Four cables, of 6, 5, 3 and 3 mm, climb the front of a stacker's right mast upright from a screen housing to a sensor head. They need cover between the housing's top at 1,297 mm and a crossmember whose lower edge is at 1,608. The upright's front face is 40 mm wide. Past its inner edge, 7 mm away, an inner mast slides up and down. Outside, carriage ribs pass 20 mm from the upright's flank, starting 42 mm behind its front face. Build quantity is 150 a year, indoors, and the cables must be easy to add to.

The cables only need a lid, because the upright already forms the fourth wall. A strip of 1.5 mm DC01 sheet, laser-cut and bent twice, covers them on the other three sides.

Inside it is 33 mm wide and 14.5 deep. Side by side the four cables take 17 mm, so there is room for more. The inner wall stands 5.5 mm in from the face's edge, which keeps the cables away from the sliding mast, and stops 0.5 mm short of the face, so that it can't hold the duct off.

The outer wall runs on 24 mm along the upright's flank, where two M4 button screws hold it. With its screw heads it stands under 4 mm proud, well inside the passing ribs. The duct is 300 mm long, from 1,300 to 1,600 mm. Its lower end stays 3 mm above the housing's top, and its upper end 8 mm under the crossmember.

The part in FreeCAD (millimetres):

```python
"""Cable duct, where it stands on the truck: z is the height over the floor, the upright's front face is y = 450 and looks toward -y, and its outer flank is x = 245."""

import FreeCAD as App
import Part
from FreeCAD import Vector

CLEAR = {3: 3.4, 4: 4.5, 5: 5.5, 6: 6.6, 8: 9, 10: 11, 12: 13.5}

BODY_BACK = 450
MAST_HALF = 245
DUCT_T, DUCT_DEPTH, DUCT_W, DUCT_LOW, DUCT_TOP, DUCT_SCREWS = 1.5, 16, 36, 1300, 1600, [(464, 1340), (464, 1560)]


def round_corners(shape, corners, radius):
    """Rounds the upright edges that stand at corners (x, y)."""
    edges = [
        e for e in shape.Edges
        if e.BoundBox.ZLength > 1
        and any(abs(e.CenterOfMass.x - x) < 0.01 and abs(e.CenterOfMass.y - y) < 0.01 for x, y in corners)
    ]
    return shape.makeFillet(radius, edges)


outer, nose = MAST_HALF + DUCT_T, BODY_BACK - DUCT_DEPTH
path = [(outer - DUCT_W, BODY_BACK - 0.5), (outer - DUCT_W, nose), (outer, nose), (outer, BODY_BACK + 24)]
inner = [
    (outer - DUCT_W + DUCT_T, BODY_BACK - 0.5),
    (outer - DUCT_W + DUCT_T, nose + DUCT_T),
    (outer - DUCT_T, nose + DUCT_T),
    (outer - DUCT_T, BODY_BACK + 24),
]

points = [Vector(x, y, DUCT_LOW) for x, y in path + inner[::-1]]
section = Part.Face(Part.makePolygon(points + points[:1]))
duct = section.extrude(Vector(0, 0, DUCT_TOP - DUCT_LOW))

# bends, with the sheet's thickness as the inside radius
duct = round_corners(duct, path[1:3], 2 * DUCT_T)
duct = round_corners(duct, inner[1:3], DUCT_T)

# screw holes through the outer flank
screws = [
    Part.makeCylinder(CLEAR[4] / 2, DUCT_T + 2, Vector(outer + 1, y, z), Vector(-1, 0, 0))
    for y, z in DUCT_SCREWS
]
duct = duct.cut(screws)

result = duct
Part.show(result)
```
